- Job: the foot of a tabletop robot. A small wheel lies flat, axle upright, and this part goes round it and stands on the table.
- Datum: the wheel's axis, and its middle plane, which must lie 11 mm above the table.
- Wheel: 20 mm wide. A raised band, 31.8 mm across, reaches 8.1 mm to each side of the middle plane. Beyond it, out to 10 mm, lies a seat 30.4 mm across.
- A beam crosses 28 mm above the table.
- Load: up to 7.5 N on one foot, when a 1.5 kg robot rocks on two. It must not slide or mark the table.
- It goes on by hand and stays on when the robot is lifted.
- Dry, indoors. 200,000 a year.

The part must grip a smooth table and hold on to a wheel without glue, so it is moulded in natural rubber. Common black grades rub off and their antioxidants stain varnish, so the drawing must call for a non-marking grade with a non-staining antioxidant.

It is 22 mm wide, so its side wall meets the table and the wheel's face stays 1 mm clear. The flat ring of contact, from 15.2 to 19.6 mm radius, carries 7.5 N at about 0.015 MPa.

Two inward beads, 2.8 mm wide and 30.36 mm across, sit on the seats either side of the band. To pass the band a bead stretches by 31.8 / 30.36, about 5%, which fingers can do. Between the beads the wall is 2.8 mm thick and stands clear of the band.

The mould parts on the middle of the tread. The core's bulge is 37.6 mm across, so the bead stretches 24% as the tyre is stripped off; rubber allows that. The outside is 43.2 mm across, with three shallow grooves and 24 notches at each edge.

The model, in CadQuery:

```python
"""Tyre."""

import cadquery as cq

TYRE = 43.2
TYRE_WIDTH = 22
TYRE_WALL = 2.8
RIM = 30.4


def turned(points):
    """A solid of revolution about z through (r, z) points."""
    return cq.Workplane("XZ").polyline(points).close().revolve(360, (0, 0, 0), (0, 1, 0))


def both_ways(half):
    return [(r, -z) for r, z in reversed(half) if z] + list(half)


r, half, bead = TYRE / 2, TYRE_WIDTH / 2, RIM / 2 - 0.02
tread = [(r - 0.5, 0), (r - 0.5, 0.4), (r, 0.6), (r, 4.4), (r - 0.5, 4.6), (r - 0.5, 5.4), (r, 5.6)]
part = (
    turned(both_ways([*tread, (r, half), (bead, half), (bead, half - TYRE_WALL), (r - TYRE_WALL, half - TYRE_WALL)]))
    .faces(">Z or <Z")
    .edges(cq.selectors.RadiusNthSelector(-1))
    .fillet(2)
)
for z in (half, -half):
    part = part.cut(cq.Workplane("XY", origin=(0, 0, z)).polarArray(r, 0, 360, 24).box(2, 1.2, 7))

result = part
```
